One gearmotor under a lifting table drives two screw jacks, one at each side. The shaft between them must turn both together.

Positions along the shaft, from its middle:
- Jaw couplings with 20 mm keyed bores, open from ±754.5 to ±783.5 mm. Their set screws press on the keys at ±765.5 mm.
- Flange bearings with 20 mm bores at about ±320 mm.
- The gearmotor's hollow 20 mm shaft, from -293 to -171 mm, keyed throughout. Its set screw is at -177 mm, and its key can enter only from the -171 mm end.
- Keys are DIN 6885 A, 6 x 6 x 20 mm.
- The shaft is pushed in endways through bearings and motor, before the keys.
- 3.6 N m at 1,400 rpm, double at starting, both ways.
- Dry hall; six a year.

Everything on the shaft has a 20 mm bore and is threaded on from the end, so the shaft keeps one diameter without shoulders. Bright C45 bar needs only cutting to length and 1 mm chamfers; the keyways are then milled. At 1,560 mm long, it stops 3.5 mm short of the bottom of each coupling's bore.

The three keyways lie in line and are 3.5 mm deep. Those at the ends are 20 mm long and start 3 mm from the end faces, under the couplings' set screws. The motor's is 45 mm long, from -193 to -148 mm: the key is laid in outside the hollow shaft and slid 25 mm into it.

At 7.2 N m, even the 16.5 mm left under a keyway, taken as a full round, sees only 8 MPa. The bores set the diameter.

CAD program (build123d, mm):

```python
"""Line shaft."""

from build123d import *

X, Y, Z = Vector(1, 0, 0), Vector(0, 1, 0), Vector(0, 0, 1)
LINE_SHAFT = 20
LINE_SHAFT_LENGTH = 1560
SHAFT_CHAMFER = 1
KEY_LENGTH, KEY_END, KEY_SLIDE, MOTOR_KEY_X = 20, 3, 25, -183  # the gearmotor's key slides in along a longer keyway
KEYS = {20: (6, 3.5, 2.8), 14: (5, 3, 2.3)}  # DIN 6885 by shaft size: key, depth in the shaft, depth in the hub
END_KEY_X = LINE_SHAFT_LENGTH / 2 - KEY_END - KEY_LENGTH / 2
KEYWAYS = [(END_KEY_X, KEY_LENGTH), (MOTOR_KEY_X + KEY_SLIDE / 2, KEY_LENGTH + KEY_SLIDE), (-END_KEY_X, KEY_LENGTH)]  # middle and length


def pose(at, z=Z, x=None):
    z = Vector(z).normalized()
    return Plane(at, x_dir=x or (Y if abs(z.X) > 0.9 else X), z_dir=z).location


def keyway(d, length):
    """The room of a round-ended keyway along x, in a shaft of that size whose top lies at z = 0."""
    width, depth, _ = KEYS[d]
    with BuildSketch() as slot:
        SlotOverall(length, width)
    return Solid.extrude(slot.sketch.face(), (0, 0, -depth))


with BuildPart() as shaft:
    Cylinder(LINE_SHAFT / 2, LINE_SHAFT_LENGTH)
    chamfer(shaft.edges().filter_by(GeomType.CIRCLE), SHAFT_CHAMFER)
    for middle, length in KEYWAYS:
        with Locations(pose((0, LINE_SHAFT / 2, middle), Y, Z)):
            add(keyway(LINE_SHAFT, length), mode=Mode.SUBTRACT)

result = shaft.part
```
